Please close the outer end of a drone's hollow arm. Take the centre of the arm's end face as datum.

The arm is eight-sided: 72 mm wide and 56 mm high over all, with flats of 46 mm at top and bottom and 20 mm at the sides, corners rounded to 3 mm, wall 1.2 mm. Flush with its end stands an inner frame with four M3 threads at ±21 mm across and ±22 mm up. The frame leaves a 1 mm gap above the arm's floor.

Two stock rubber plugs, for holes of 12 and 6 mm, go on the cross axis, 21 mm to either side. Rinse water that gets into the arm has to run out here. There is no load beyond handling knocks. The plate sits in spray mist. Quantity: 800 a year.

This is a flat cover, so it is laser cut from 5052-H32 sheet, tumbled to take off the sharp edges and powder coated all over against the mist.

The outline repeats the arm's section, corners included, so nothing stands proud to catch or cut a hand. At 1.5 mm the plate is stiff enough between screws at most 44 mm apart. Four 3.4 mm holes match the frame's M3 threads, and the 12 and 6 mm holes take the two plugs.

The drain is an 8 mm circle centred on the lower edge, which leaves a half-round notch 4 mm high. It reaches above the 1.2 mm arm wall and past the gap under the frame, so water on the arm's floor runs straight out. A closed plate would dam it.

The part in FreeCAD (millimetres):

```python
"""End plate."""

import FreeCAD as App
import Part
from FreeCAD import Vector

ARM_W, ARM_H, ARM_TOP, ARM_SIDE = 72, 56, 46, 20  # over all, and its flats
ARM_CORNER = 3
END_T, END_SCREW, DRAIN_D = 1.5, (21, 22), 8
BUNG_AT, BUNG_HOLE, BLANK_HOLE = 21, 12, 6
CLEAR = {2: 2.4, 3: 3.4, 4: 4.5, 5: 5.5, 6: 6.4}
QUARTERS = ((1, -1), (1, 1), (-1, 1), (-1, -1))


def four(x, y):
    return [(sx * x, sy * y) for sx, sy in QUARTERS]


def arm_section():
    """The arm's eight-sided outline, with sharp corners."""
    x, y = ARM_W / 2, ARM_SIDE / 2
    half = [(ARM_TOP / 2, -ARM_H / 2), (x, -y), (x, y), (ARM_TOP / 2, ARM_H / 2)]
    points = half + [(-x, -y) for x, y in half]
    return Part.Face(Part.makePolygon([Vector(x, y, 0) for x, y in points + points[:1]]))


def holes(d, points):
    return [Part.makeCylinder(d / 2, END_T + 2, Vector(x, y, -1)) for x, y in points]


plate = arm_section().extrude(Vector(0, 0, END_T))
corners = [e for e in plate.Edges if e.BoundBox.ZLength > END_T / 2]
plate = plate.makeFillet(ARM_CORNER, corners)
plate = plate.cut(Part.makeCompound(
    holes(CLEAR[3], four(*END_SCREW))
    + holes(BUNG_HOLE, [(BUNG_AT, 0)])
    + holes(BLANK_HOLE, [(-BUNG_AT, 0)])
    + holes(DRAIN_D, [(0, -ARM_H / 2)])
))

result = plate
Part.show(result)
```
